- The fixed friction face of a spring-applied holding brake: the disc is pressed against it when power is off.
- Datum: shaft axis and the friction face.
- Disc: 54.5 mm outside, pressed on with 225 N.
- Three spacers, 5 mm outside, stand on the friction face on a 60.5 mm circle, 120° apart. An M3 screw goes through each and clamps the plate.
- A toothed hub, 37.2 mm across, turns inside the plate and passes through it at assembly.
- The housing round it is 70 mm across.
- The brake's air gap is only 0.12 mm, so the face must be flat.
- Friction must be steady from the first use. 30,000 a year.

With a gap of 0.12 mm, flatness decides how this piece is made. A ring is blanked from mild steel S235, drilled in a jig and ground on both faces to 2.8 mm. The friction face stays bare ground steel for the lining.

The outside is 67 mm. That leaves 1.5 mm to the housing all round and about 1.5 mm of metal outside the 3.4 mm screw holes. The spacers' inner edges come to 27.75 mm from the axis, 0.5 mm clear of the disc.

The 42 mm bore clears the hub's teeth by 2.4 mm a side. The ring that remains under the disc has a mean radius of 24.1 mm and an area of 947 mm², so the lining is pressed with only 225/947 = 0.24 MPa.

The part in build123d (millimetres):

```python
"""Brake plate."""

from math import cos, radians, sin
from build123d import *

M3_CLEAR = 3.4
BRAKE_D = 67
BRAKE_CIRCLE = 60.5
BRAKE_ANGLE = 30
BRAKE_PLATE_T = 2.8
FIXED_PLATE_BORE = 42


def polar(radius, angle):
    return radius * cos(radians(angle)), radius * sin(radians(angle))


def circle_of(diameter, count, start):
    return [polar(diameter / 2, start + 360 * k / count) for k in range(count)]


BRAKE_SCREWS = circle_of(BRAKE_CIRCLE, 3, BRAKE_ANGLE)


def ring(outside, bore, length):
    with BuildPart() as tube:
        with BuildSketch():
            Circle(outside / 2)
            Circle(bore / 2, mode=Mode.SUBTRACT)
        extrude(amount=length)
    return tube.part


with BuildPart() as plate:
    add(ring(BRAKE_D, FIXED_PLATE_BORE, BRAKE_PLATE_T))
    with Locations(*BRAKE_SCREWS):
        Hole(M3_CLEAR / 2)

result = plate.part
```
